On the cross shaft of a mixer's knob (10 mm, with a flat 3.5 mm from its axis), this part turns 170° clockwise from neutral for speed and 20° back to unlock the head, seen from the lock bolt, which stands 20.8 mm in front of a bracket. Through a 15 mm hole in that 3 mm bracket it also turns a potentiometer rotor, 9.6 mm thick with a 14 mm D bore, its flat 5.5 mm from the axis; at neutral both flats face up, leaning 12° left. Measured from the axis, it must lift a 5 mm pin, which ends 1.3 mm from the bracket, centred 32 mm right and 5 mm up, by 8 mm against 30 N during unlocking, and at neutral leave it free to sink 3 mm as the lock wears; hold a plunger above, 3.2 mm from the bracket, at 14.5 mm up to neutral and 16.5 mm from 15° on; and give a 12 mm leaf at the left, centred 11.8 mm from the bracket, a radius of 13.2 mm at neutral and 16.2 mm at speed, under 32 N. The yearly need is 4,000 pieces.

Three followers and a potentiometer on one shaft suit a single moulding, since their angles then can't shift against each other. Acetal slides well on steel without grease.

Next to the bracket lies a 4 mm disc of 16.5 mm radius with a dip to 14.5 for the plunger. A finger grows from it to 36.5 mm. At neutral its upper edge lies 0.8 mm lower than the axis, so 20° lifts the pin by 32 tan 20° + 1.7 / cos 20° − 5 = 8.5 mm. An edge that points at the axis would lift it 9.3 mm, but at neutral would lie only 2.5 mm below the pin, and so stop a worn lock 0.5 mm short of its full 3 mm. This one lies 3.3 mm below the pin.

The drum for the leaf is 12 mm long. It stays low through neutral and unlocking, climbs 3 mm between 10° and 22°, and stays high for all speeds. It is hollow, with walls of about 2.7 mm, to mould evenly.

A D-shaped sleeve reaches 13 mm back through the bracket into the rotor. A cone 3 mm deep leads the shaft in from the lock bolt's side. The bore fits closely to a depth of 8 mm and then widens with draft. The body is 20.1 mm long, which leaves 0.7 mm of end play.

The part in CadQuery (millimetres):

```python
"""Cam. Its finger lifts the lock bolt, the dip in its disc frees the switch at neutral, and its drum bears the detent leaf. The sleeve carries the potentiometer.

The origin is on the axis at the cam's back face, 0.3 mm in front of the bracket. At neutral x points right and y up; z points to the lock bolt.
LOCK_X is the place of the bracket's face, from the middle of the lock bolt."""

from math import cos, radians, sin, sqrt, tan
import cadquery as cq

SHAFT_D = 10
SHAFT_FLAT = 3.5
LOCK_T = 5
LIFT_PIN = (32, 5)
LOCK_X = -23.3
CAM_R = 16.5
CAM_LOW = 14.5
CAM_SLEEVE = 14
FINGER_DROP = 0.8  # from the axis down to the finger's upper edge, so that a worn lock can sink 3 mm
DETENT_R = 13.2
DETENT_RISE = 3
KNOB_LEAN = 12


def tand(angle):
    return tan(radians(angle))


def polar(r, angle):
    return r * cos(radians(angle)), r * sin(radians(angle))


def loft(*sections):
    """A ruled solid through closed outlines."""
    return cq.Workplane(obj=cq.Solid.makeLoft([s.val() for s in sections], True))


def boss(root, tip, d, draft=1.5):
    """A drafted boss or core pin, d across at its tip."""
    way = cq.Vector(*tip) - cq.Vector(*root)
    return cq.Workplane(obj=cq.Solid.makeCone(d / 2 + way.Length * tand(draft), d / 2, way.Length, cq.Vector(*root), way))


def d_hole(more, z):
    """The shaft's D outline at height z, larger by more all round."""
    r, flat = SHAFT_D / 2 + more, SHAFT_FLAT + more
    x = sqrt(r**2 - flat**2)
    plane = cq.Plane(origin=(0, 0, z), xDir=(*polar(1, KNOB_LEAN), 0), normal=(0, 0, 1))
    return cq.Workplane(plane).moveTo(-x, flat).threePointArc((0, -r), (x, flat)).close()


def detent_track(less, z):
    """Low at neutral and at release; a steep ramp leads up to the speeds."""
    low, high, turn = DETENT_R - less, DETENT_R + DETENT_RISE - less, 1.7 * less
    return (
        cq.Workplane("XY", origin=(0, 0, z))
        .moveTo(*polar(high, 202 + turn))
        .threePointArc(polar(high, 280), polar(high, 358 - turn))
        .lineTo(*polar(low, 10 - turn))
        .threePointArc(polar(low, 100), polar(low, 190 + turn))
        .close()
    )


r, reach, drum, top = CAM_R, LIFT_PIN[0] + 4.5, 17, -LOCK_T / 2 - LOCK_X - 0.7
disc = (
    cq.Workplane("XY", origin=(0, 0, 1))
    .moveTo(*polar(CAM_LOW, 66))
    .threePointArc(polar(CAM_LOW, 80), polar(CAM_LOW, 93))
    .lineTo(*polar(r, 105))
    .threePointArc((-r, 0), polar(r, -45))
    .lineTo(reach, -4)
    .lineTo(reach, -FINGER_DROP)
    .lineTo(sqrt(r**2 - FINGER_DROP**2), -FINGER_DROP)
    .threePointArc(polar(r, 29), polar(r, 58))
    .close()
    .extrude(4)
)
cam = (
    disc
    .union(loft(detent_track(0, 5), detent_track(0.12, drum)))
    .cut(loft(detent_track(2.8, 4), detent_track(2.6, drum)))
)
for z, d in ((0, 18), (top, 15.5)):
    cam = cam.union(boss((0, 0, 3), (0, 0, z), d, 0.6))

wall = (CAM_SLEEVE - SHAFT_D) / 2
cam = cam.union(loft(d_hole(wall, 0), d_hole(wall - 13 * tand(0.5), -13)))

cam = (
    cam
    .cut(d_hole(0.04, top - 8).extrude(8))
    .cut(loft(d_hole(0.04, top - 8), d_hole(0.04 + 26 * tand(0.5), top - 34)))
    .cut(boss((0, 0, top + 0.5), (0, 0, top - 3), 7, 40))  # leads the shaft in
)

result = cam
```
